Inside the arm of a welding positioner hangs a control box of about 25 kg. I need the two cross members that it hangs from; 160 a year.

The arm's side members have their inner faces 704 mm apart. The box has a flat steel rim, 6 mm thick, with ears that rest on your part from above. Each ear has a 6.6 mm hole for an M5 × 12 screw, 288 mm to either side of the middle. The holes of front and rear ears are 350 mm apart along the arm.

The box's walls hang below the rim, 23 mm from the line of the holes, and must not be touched. The arm rises and falls steadily, and the box is sometimes taken out for service from above.

The weight is nothing: 25 kg on four ears is 61 N each, and the ears sit only 64 mm from the arm's sides. So handling, thread depth and the room beside the box settle the section.

I take 40 × 40 × 5 hollow section in S355, sawn square to 704 mm and welded between the side members. Half its width is 20, which leaves 3 mm to the box's wall. The flat top gives the rim a seat, and the closed section resists twisting when the box is pulled about.

The 5 mm wall is thick enough to tap M5 directly, so no nuts are needed inside the tube. There is one hole at each end, 288 from the middle, through the top wall only. They are drilled after welding, and the 6.6 mm holes in the ears take up what is left. Until then the tube has no vent, so each end is welded along its two upright sides only. The edges at top and bottom stay unwelded and let the hot air out, and for this weight two short welds at each end are plenty.

The part in build123d (millimetres):

```python
"""Box bearer."""

from build123d import *

SIDE_Y = 343
BUSH_NOSE = 1.8
END_PLAY = 0.2
THRUST_T = 4
SHIM_T = 3
CHEEK_IN = SIDE_Y + BUSH_NOSE + END_PLAY + THRUST_T + SHIM_T
BEARER = 40
BEARER_WALL = 5
BEARER_R = 8
BOX_SCREWS_Y = (-288, 288)
UP = (Align.CENTER, Align.CENTER, Align.MIN)


def hollow_section(w, h, wall, r):
    with BuildSketch(Plane.YZ) as section:
        RectangleRounded(w, h, r)
        RectangleRounded(w - 2 * wall, h - 2 * wall, r - wall, mode=Mode.SUBTRACT)
    return section.sketch


with BuildPart() as bearer:
    extrude(hollow_section(BEARER, BEARER, BEARER_WALL, BEARER_R), CHEEK_IN, both=True)
    with Locations(*[(y, 0, 0) for y in BOX_SCREWS_Y]):
        Cylinder(5 / 2, BEARER, align=UP, mode=Mode.SUBTRACT)

result = bearer.part
```
